At the top of a forklift's moving mast, one beam takes the push of two hydraulic rods and passes it to the lift chains. Use x rearward from the back of the mast rails, y from the centre line, z up from the beam's underside.

- Rods: 32 diameter, ends at z = 0, axes at x = 70, y = ±275, each with an M12 thread 24 deep. Up to 20 kN each.
- Chain sheaves hang below at x = −7, y = ±140, each between two lugs, and pull down with the same force.
- Rails: M12 threads in 16 mm flanges at y = ±224 and ±256, z = 20.
- Legs underneath at y = ±224 take the twist into the rails.
- A measuring wire with an M6 end pulls from below at x = 70, y = −85.
- Covers stand at y = ±331.
- The beam must come off the mast for repair.
- 200 a year.

Rods push up at 275 mm from the centre and chains pull down at 140. Between the sheaves the beam therefore carries 20 kN × 135 mm = 2.7 kN m. A solid bar 95 deep and 40 high has a section modulus of 25.3 cm³, so it works at 107 MPa in S355, and at 112 beside the wire's thread. The sheaves hang 77 mm ahead of the rods, so each side also twists with 20 kN × 77 mm = 1.5 kN m, which its leg takes into the rail.

The depth comes from the rods. Their far edge is at x = 86, and 95 covers the whole rod end. The 620 mm length covers them sideways too and leaves 21 mm to each cover.

Flat bar is stocked 100 wide, not 95, so after sawing to length one edge is milled down and deburred. The bar is then brushed at both ends, drilled and tapped. Four 13.5 mm holes run front to back at mid-height, where they cost least bending strength, for long M12 screws into the rails. Two more go down through the bar into the rod ends. A blind M6 thread underneath takes the wire. Only screws hold it to the rails and rods, and the moving rails hang from it. For repair the carriage and these rails are first lowered onto blocks, and the slack chains, the cables beside them and the wire are undone, since loaded chains would swing the loosened beam forward and rails without blocks would drop to the floor. Then the screws come out, and the beam lifts off complete with the lugs and legs that are welded to it.

The part in build123d (millimetres):

```python
"""Crosshead."""

from build123d import *

SIDES = LEFT, RIGHT = -1, 1
UP = (0, 0, 1)
DOWN = (0, 0, -1)
AFT = (1, 0, 0)
PITCH = {3: 0.5, 4: 0.7, 5: 0.8, 6: 1, 8: 1.25, 10: 1.5, 12: 1.75, 16: 2, 20: 2.5}
CLEAR = {3: 3.4, 4: 4.5, 5: 5.5, 6: 6.6, 8: 9, 10: 11, 12: 13.5, 16: 17.5, 20: 22}
EDGE_BREAK = 0.3  # pieces too long to tumble have the cut edges that a hand meets brushed round; drawn as a chamfer
RAIL_DEPTH = 122
INNER_X = -7
INNER_BACK = INNER_X + RAIL_DEPTH
CROSSHEAD = (95, 620, 40)
CROSSHEAD_SCREW_YS = (224, 256)
DRAW_WIRE = (185, -85)
CYLINDER_X = 185
CYLINDER_Y = 275


def spot(point, way, x=None):
    return Plane(point, x_dir=x, z_dir=way).location


def spots(points, way):
    return [spot(p, way) for p in points]


def bosses(points, way, d, height, mode=Mode.ADD):
    with Locations(*spots(points, way)):
        Cylinder(d / 2, height, align=(Align.CENTER, Align.CENTER, Align.MIN), mode=mode)


def holes(points, way, d, depth):
    """Holes into a face that looks along way."""
    bosses(points, -Vector(way), d, depth, Mode.SUBTRACT)


def blind_taps(points, way, d, depth):
    holes(points, way, d, depth)
    holes(points, way, round(d - PITCH[d] + 0.01, 1), depth + 3 * PITCH[d])


def sawn_ends(part, axis):
    """The edges of a bar's two end faces."""
    first, *_, last = part.faces().filter_by(axis).sort_by(axis)
    return first.edges() + last.edges()


depth, length, height = CROSSHEAD
with BuildPart() as part:
    with BuildSketch(Plane.XZ):
        Rectangle(depth, height, align=Align.MIN)
    extrude(amount=length / 2, both=True)
    chamfer(sawn_ends(part, Axis.Y), EDGE_BREAK)
    holes([(depth, s * y, height / 2) for y in CROSSHEAD_SCREW_YS for s in SIDES], AFT, CLEAR[12], depth)
    holes([(CYLINDER_X - INNER_BACK, s * CYLINDER_Y, height) for s in SIDES], UP, CLEAR[12], height)
    blind_taps([(DRAW_WIRE[0] - INNER_BACK, DRAW_WIRE[1], 0)], DOWN, 6, 12)

result = part.part
```
